- Holds the outer ring of a robot's wrist bearing in its housing from below, and carries the joint's lip seal.
- Datum: lower face of the bearing; down is plus. Outer ring 130 mm outside, about 110 inside; the inner ring turns.
- Housing: 130.04 mm bore, end face at 3.75, twelve M4 threads on a 141 mm circle, 152 mm outside.
- Seal: 100 × 115 × 7 mm, running on a 100 mm track.
- The head's shoulder turns just below, from 11.5.
- The bearing may be up to 0.12 mm narrow and must still be clamped.
- Up to 20 kN on the bearing; coolant splash from below.
- 3,000 a year.

The ring must press on the bearing before it meets the housing. Its spigot is 4 mm long where the housing leaves 3.75, so 0.25 mm stays open under the flange, enough for a bearing that is 0.12 mm narrow. That gap would let coolant in, so a 1.5 mm O-ring sits round the spigot.

The spigot touches the bearing only outside 118 mm, well clear of the turning inner ring. Below that, a 115 mm seat takes the seal against a small shoulder and ends flush with it at 10 mm. This leaves 1.5 mm to the head.

With so little height, the M4 heads are sunk 4 mm and only 2 mm of metal stays under them. At 6 kN a screw that is 6,000 / (π × 7 × 2) = 136 MPa in shear, so I use C45 and not aluminium. It is turned from tube, counterbored, and painted like the housing.

CAD program (CadQuery, mm):

```python
"""J5 clamp ring."""

import cadquery as cq

LEAD = 0.6  # lead-in chamfers
WIDE_PLAY = 0.1
M4_CLEAR, M4_SINK = 4.5, 7.5
SLOT_SHARE, DEPTH_SHARE = 1.4, 0.75  # O-rings: squeezed by 25%, in grooves that they fill to 75%
SEALS = {60: (80, 8), 61: (69, 5), 70: (90, 10), 80: (100, 10), 85: (93, 6), 100: (115, 7), 110: (130, 12)}  # shaft: outside, width
WRIST_R = 76
J5_BEARING = (90, 130, 16)
J5_CLAMP_CIRCLE = 141
J5_SPIGOT = 4
TRACK_D = 100
HEIGHT = 10

# under the wrist housing: it holds the J5 bearing's outer ring and carries the seal
spigot_r = (J5_BEARING[1] - WIDE_PLAY) / 2
seal_r = SEALS[TRACK_D][0] / 2
profile = [
    (spigot_r - LEAD, 0),
    (spigot_r, LEAD),
    (spigot_r, J5_SPIGOT),
    (WRIST_R - LEAD, J5_SPIGOT),
    (WRIST_R, J5_SPIGOT + LEAD),
    (WRIST_R, HEIGHT - LEAD),
    (WRIST_R - LEAD, HEIGHT),
    (seal_r + LEAD, HEIGHT),
    (seal_r, HEIGHT - LEAD),
    (seal_r, 3),
    (110 / 2, 3),
    (110 / 2, 1.5),
    (118 / 2, 1.5),
    (118 / 2, 0),
]
ring = cq.Workplane("XZ").polyline(profile).close().revolve(360, (0, 0, 0), (0, 1, 0))

# The groove of an O-ring round the spigot
cord = 1.5
root = J5_BEARING[1] - 2 * DEPTH_SHARE * cord
width = SLOT_SHARE * cord
groove = (
    cq.Workplane("XY", origin=(0, 0, 2 - width / 2))
    .circle((J5_BEARING[1] + 1) / 2)
    .circle(root / 2)
    .extrude(width)
)
ring = ring.cut(groove)

# Screw holes from above, the heads bearing at z = 6
result = (
    ring.copyWorkplane(cq.Workplane("XY", origin=(0, 0, HEIGHT)))
    .polarArray(J5_CLAMP_CIRCLE / 2, 15, 360, 12)
    .cboreHole(M4_CLEAR, M4_SINK, HEIGHT - 6)
)
```
